Wrap the coldest plant of a benchtop freeze dryer, down to -85 °C, so that moist air can't frost it; 300 a year. Datum: x from cabinet centre, y from front, z from bench. On the deck (z 44) stand two exchangers, 76 mm wide, at x 88 and 170, from y 423 to 463, up to z 256, and a valve block at x 2 to 32 whose two coils, forward of y 397, stay in air. A 2 mm needle probe sticks out of the exchanger at x 88, forward to y 388 at z 124. From the chamber's back (y 440) come 16 mm cold sleeves at x ±115 (z 382) and ±135 (z 415), and a 19 mm vacuum pipe at x 0 (z 410). Lines joining all these reach y 594. All is brazed and leak-tested first. Keep off the chamber's underside (z 299), the back panel (y 638), the oil separator (left of x -37, up to z 272), the reservoir (above z 508) and the foot of the electrics post, which is fitted later and lies 2 mm thick on the deck, right of x 236 from y 470 to 590.

So many lines cross here that cut pieces would leave gaps, and in each gap moisture would freeze. Two-part polyurethane foam, poured round the finished plant in a split fixture, fills them all and sticks to the chamber's back. It goes on after the leak test, because a joint inside can later be reached only by cutting the foam.

The outside is made of plain boxes, so the fixture comes off easily. The main one stands on the deck from x = -24 to 234 and covers the exchangers and valve block by at least 25 mm at front and sides. Its front face, y = 398, leaves the coils in the air. Under the chamber it stops at z = 281, 18 mm below the floor.

With 30 mm of cover on the right, to x = 238, the foot of the electrics post would run 2 mm into the foam. So the right face stands at x = 234 over its whole height, which clears the foot by 2 mm and still covers the exchanger by 26 mm.

Behind the chamber the foam rises to z = 470, 47 mm above the highest cold sleeves. There an arm reaches left to x = -175 for the other two. The arm's underside is at z = 302, so the oil separator stays free.

The rear face, y = 605, covers the rearmost lines and leaves 33 mm to the back panel.

The part in build123d (millimetres):

```python
"""Insulation."""

from build123d import *

DEPTH = 640
DECK = 44
BASE_T = 3
BACK = 430
BACK_T = 10
BEHIND = BACK + BACK_T
PORT_D = 19.05
VACUUM = (0, 410)
TANK = (-135, 560)
TANK_Y = BEHIND + 30
TANK_L = 75
TANK_PORT = (0, -30)
TUBE_D = 10
TUBE_END = 505
BREAK_D = 16
BREAK_L = 56
CHANNEL_PITCH = 30
CHANNELS = 10
SHELF_PORT_X, SHELF_TUBE_Z = CHANNEL_PITCH * (CHANNELS - 1) / 2, 415
COIL_Z = 382
COIL_PITCH = 46
COIL_PASSES = 6
COIL_X = COIL_PITCH * (COIL_PASSES - 1) / 2
COLD_PORTS = [(s * x, z) for x, z in ((COIL_X, COIL_Z), (SHELF_PORT_X, SHELF_TUBE_Z)) for s in (-1, 1)]
HIGH_STAGE, LOW_STAGE, GAS_TANK, CONDENSER = (87, 200), (-77, 200), (-250, 200), (290, 193)
PUMP, HEATER, SEPARATOR = [(x, 425) for x in (-268, -185, -65)]
ROUTER, INTERSTAGE, COOLER = [(x, 445) for x in (17, 88, 170)]
COLD_FRONT, COLD_BACK = 398, 605
COLD_BLOCK = [((-24, 234), (COLD_FRONT, COLD_BACK), (DECK, 281)), ((-24, 234), (BEHIND, COLD_BACK), (DECK, 470)), ((-175, 0), (BEHIND, COLD_BACK), (302, 470))]
COMPRESSOR_STUBS = {"suction": (-45, 120), "process": (-45, 70), "discharge": (45, 110)}
CONDENSER_STUBS, GAS_TANK_STUBS = {"in": (0, 191), "out": (0, 40)}, {"gas": (0, 70)}
EXCHANGER_STUBS = {"cold in": (20, 40), "cold out": (20, 194), "warm in": (-20, 194), "warm out": (-20, 40)}
HEATER_STUBS, PUMP_STUBS = {"in": (0, 76), "out": (0, 194)}, {"in": (0, 56), "out": (0, 106)}
SEPARATOR_STUBS = {"in": (0, 66), "out": (0, 120), "hot gas": (0, 160), "oil": (0, 28)}
ROUTER_STUBS, ROUTER_COILS = {"in": (0, 40), "cooler": (0, 80), "collector": (0, 146)}, (42, 78)
MOUTH, COMPRESSOR_MOUTH, CONDENSER_MOUTH, GAS_TANK_MOUTH, LAP, DRIER_L = 45, 115, 150, 75, 8, 65
LINE_D, LINE_WALL, LINE_R, LAGGED_R, CAPILLARY_D, CAPILLARY_WALL, CAPILLARY_R = 7.94, 0.8, 16, 32, 2, 0.6, 10
SOCKET_D = 11
TEE_L = 24
TEE_DROP = 22
PEDESTAL = 22
NEEDLE = (2, 50)
POCKET = (0, -7, 80)
UNIT_BOLTS = [(0, -37), (0, 37)]
LEFT = (-1, 0, 0)
AFT = (0, 1, 0)
FORE = (0, -1, 0)
UP = (0, 0, 1)
STANDING, CUT = (Align.CENTER, Align.CENTER, Align.MIN), Mode.SUBTRACT


def seat(point, axis=UP):
    return Plane(point, z_dir=axis).location


def block(xs, ys, zs, mode=Mode.ADD):
    with Locations((sum(xs) / 2, sum(ys) / 2, sum(zs) / 2)):
        Box(xs[1] - xs[0], ys[1] - ys[0], zs[1] - zs[0], mode=mode)


def rounds(points, axis, d, length, mode=Mode.ADD):
    with Locations(*[seat(point, axis) for point in points]):
        Cylinder(d / 2, length, align=STANDING, mode=mode)


def holes(points, axis, d, depth):
    rounds(points, axis, d, depth, CUT)


def turned(profile):
    with BuildPart() as body:
        with BuildSketch(Plane.XZ):
            Polygon(*profile, align=None)
        revolve(axis=Axis.Z)
    return body.part


def bent_tube(corners, d, wall, radius):
    with BuildPart() as piece:
        with BuildLine() as path:
            FilletPolyline(*corners, radius=radius)
        with BuildSketch(Plane(corners[0], z_dir=Vector(corners[1]) - Vector(corners[0]))):
            Circle(d / 2)
            if wall:
                Circle(d / 2 - wall, mode=CUT)
        sweep(path=path.line)
    return piece.part


def shifted(points, by):
    return [(x + by[0], y + by[1]) for x, y in points]


def stub(unit, stubs, name, mouth=MOUTH):
    return unit[0] + stubs[name][0], unit[1] + mouth - LAP, DECK + stubs[name][1]


def compressor_stub(unit, name):
    return stub(unit, COMPRESSOR_STUBS, name, COMPRESSOR_MOUTH)


def chamber_stub(x, z):
    return x, TUBE_END - LAP, z


PLAIN, WIDE, FINE = (LINE_D, LINE_WALL, LINE_R), (LINE_D, LINE_WALL, LAGGED_R), (CAPILLARY_D, CAPILLARY_WALL, CAPILLARY_R)


def line(start, end, y, *via, size=PLAIN):
    return [start, *[(x, y, z) for x, z in (start[::2], *via, end[::2])], end], *size


def capillary(start, end, y, x, *via, turns=5, side=40, pitch=2.6):
    """It runs level from start, is wound in a square hank at x, and goes on to end."""
    way = 1 if x > start[0] else -1
    lap = [(x + way * side, 0), (x + way * side, side), (x, side), (x, 0)]
    hank = [(lap[k % 4][0], y + pitch * k / 4, start[2] + lap[k % 4][1]) for k in range(4 * turns)]
    return [start, (start[0], y, start[2]), *hank, *[(u, hank[-1][1], z) for u, z in (*via, end[::2])], end], *FINE


INLINE = {"Drier": stub(CONDENSER, CONDENSER_STUBS, "out", CONDENSER_MOUTH), "Liquid drier": stub(INTERSTAGE, EXCHANGER_STUBS, "warm out"),
          "Hot gas valve": stub(SEPARATOR, SEPARATOR_STUBS, "hot gas")}
OUTLETS = {name: (x, y + DRIER_L, z) for name, (x, y, z) in INLINE.items()}
TEES = {"access": Pos(compressor_stub(LOW_STAGE, "process")), "feed": Pos(chamber_stub(-COIL_X, COIL_Z)),
        "suction": Pos(stub(COOLER, EXCHANGER_STUBS, "cold out")), "vent": Pos(chamber_stub(-SHELF_PORT_X, SHELF_TUBE_Z)) * Rot(0, 180, 0)}
RUNS, BRANCHES = [{name: tuple((place * Pos(0, TEE_L, -drop)).position) for name, place in TEES.items()} for drop in (0, TEE_DROP)]
LINES = {  # in the order in which they are brazed
    "Tank capillary": line(stub(GAS_TANK, GAS_TANK_STUBS, "gas", GAS_TANK_MOUTH), RUNS["access"], 370, size=FINE),
    "High discharge line": line(compressor_stub(HIGH_STAGE, "discharge"), stub(CONDENSER, CONDENSER_STUBS, "in", CONDENSER_MOUTH), 378, (132, 235)),
    "Oil return capillary": line(stub(SEPARATOR, SEPARATOR_STUBS, "oil"), BRANCHES["access"], 490, size=FINE),
    "Low discharge line": line(compressor_stub(LOW_STAGE, "discharge"), stub(SEPARATOR, SEPARATOR_STUBS, "in"), 505),
    "Cooler capillary": capillary(stub(ROUTER, ROUTER_STUBS, "cooler"), stub(COOLER, EXCHANGER_STUBS, "cold in"), 505, 130, (190, 124)),
    "Pump delivery line": line(stub(PUMP, PUMP_STUBS, "out"), stub(HEATER, HEATER_STUBS, "in"), 510, size=WIDE),
    "Separator line": line(stub(SEPARATOR, SEPARATOR_STUBS, "out"), stub(INTERSTAGE, EXCHANGER_STUBS, "warm in"), 516),
    "High suction line": line(stub(INTERSTAGE, EXCHANGER_STUBS, "cold out"), compressor_stub(HIGH_STAGE, "suction"), 530, size=WIDE),
    "Shelf feed line": line(stub(COOLER, EXCHANGER_STUBS, "warm out"), chamber_stub(SHELF_PORT_X, SHELF_TUBE_Z), 535, (SHELF_PORT_X, 150)),
    "Collector return line": line(chamber_stub(COIL_X, COIL_Z), RUNS["suction"], 555),
    "Cooler feed line": line(stub(HEATER, HEATER_STUBS, "out"), stub(COOLER, EXCHANGER_STUBS, "warm in"), 555, size=WIDE),
    "Low suction line": line(BRANCHES["suction"], compressor_stub(LOW_STAGE, "suction"), 555, (120, 164), size=WIDE),
    "High capillary": capillary(OUTLETS["Drier"], stub(INTERSTAGE, EXCHANGER_STUBS, "cold in"), 565, 190),
    "Collector capillary": capillary(stub(ROUTER, ROUTER_STUBS, "collector"), BRANCHES["feed"], 565, 40, (100, 190), (100, COIL_Z - TEE_DROP)),
    "Liquid line": line(OUTLETS["Liquid drier"], stub(ROUTER, ROUTER_STUBS, "in"), 579),
    "Shelf return line": line(RUNS["vent"], stub(PUMP, PUMP_STUBS, "in"), 569, (PUMP[0], SHELF_TUBE_Z), size=WIDE),
    "Hot gas line": line(OUTLETS["Hot gas valve"], RUNS["feed"], 590),
    "Reservoir line": line(BRANCHES["vent"], (TANK[0] + TANK_PORT[0], TANK_Y + TANK_L - 2, TANK[1] + TANK_PORT[1]), 590)}


def cold_block():
    with BuildPart() as foam:
        for box in COLD_BLOCK:
            block(*box)
    return foam.part


def foot_and_stubs(xs, ys, bolts, stubs, root, mouth=MOUTH, fine=()):
    """A unit's foot plate, and its sockets for the copper lines."""
    block(xs, ys, (0, BASE_T))
    holes([(*p, 0) for p in bolts], UP, 6.6, BASE_T)
    for name, (x, z) in stubs.items():
        rounds([(x, root, z)], AFT, SOCKET_D, mouth - root)
        holes([(x, mouth, z)], FORE, (CAPILLARY_D if name in fine else LINE_D) + 0.06, LAP)


def exchanger(pocket=False):
    with BuildPart() as unit:
        block((-38, 38), (-22, 18), (PEDESTAL, PEDESTAL + 190))
        fillet(unit.edges().filter_by(Axis.Y), 16)
        block((-20, 20), (-17, 13), (BASE_T, PEDESTAL))
        foot_and_stubs((-38, 38), (-45, 45), UNIT_BOLTS, EXCHANGER_STUBS, 18, fine=["cold in"])
        if pocket:
            holes([POCKET], FORE, NEEDLE[0] + 0.1, NEEDLE[1])
    return unit.part


def make_routing_valves():
    stem = ROUTER[1] - COLD_FRONT + 1
    with BuildPart() as unit:
        block((-15, 15), (-20, 20), (PEDESTAL, 160))
        block((-10, 10), (-15, 15), (BASE_T, PEDESTAL))
        rounds([(0, 0, z) for z in ROUTER_COILS], FORE, 12, stem)
        rounds([(0, -stem, z) for z in ROUTER_COILS], FORE, 32, 24)  # the coils stay outside the foam
        foot_and_stubs((-20, 20), (-45, 45), UNIT_BOLTS, ROUTER_STUBS, 20, fine=["cooler", "collector"])
    return unit.part


def drier(outlet):
    r, socket, end = LINE_D / 2, outlet / 2 + 0.03, DRIER_L + LAP
    return turned([(0, 0), (r, 0), (r, 16), (9.5, 22), (9.5, 54), (socket + 2, 62), (socket + 2, end), (socket, end), (socket, DRIER_L), (0, DRIER_L)])


def tee(run, branch, valve=False):
    """Its tail is brazed into a stub; run and branch both leave toward the back."""
    with BuildPart() as fitting:
        rounds([(0, 0, 0)], AFT, LINE_D, TEE_L)
        block((-7, 7), (TEE_L - LAP, TEE_L + LAP), (-TEE_DROP - 7, 7))
        if valve:  # the low stage is charged here
            rounds([(-7, TEE_L, -TEE_DROP)], LEFT, 12, 26)
        for d, z in ((run, 0), (branch, -TEE_DROP)):
            holes([(0, TEE_L, z)], AFT, d + 0.06, LAP)
    return fitting.part


with BuildPart() as foam:
    add(cold_block())
    for unit, body in ((ROUTER, make_routing_valves()), (INTERSTAGE, exchanger()), (COOLER, exchanger())):
        add(Pos(*unit, DECK) * body, mode=CUT)
        holes([(*p, DECK) for p in shifted(UNIT_BOLTS, unit)], UP, 12, 9)
    holes([place.position for place in TEES.values()] + [INLINE["Liquid drier"]], AFT, LINE_D + 0.2, TEE_L)
    add([place * tee(LINE_D, CAPILLARY_D) for place in TEES.values()], mode=CUT)
    add(seat(INLINE["Liquid drier"], AFT) * drier(LINE_D), mode=CUT)
    for ports, d, end in ((COLD_PORTS, BREAK_D, BACK + BREAK_L), (COLD_PORTS, TUBE_D, TUBE_END), ([VACUUM], PORT_D, DEPTH)):
        holes([(x, BACK, z) for x, z in ports], AFT, d, end - BACK)
    holes([Vector(*INTERSTAGE, DECK) + POCKET], FORE, NEEDLE[0] + 0.1, NEEDLE[1])
    for corners, d, wall, radius in LINES.values():
        add(bent_tube(corners, d + 0.2, None, radius), mode=CUT)

result = foam.part
```
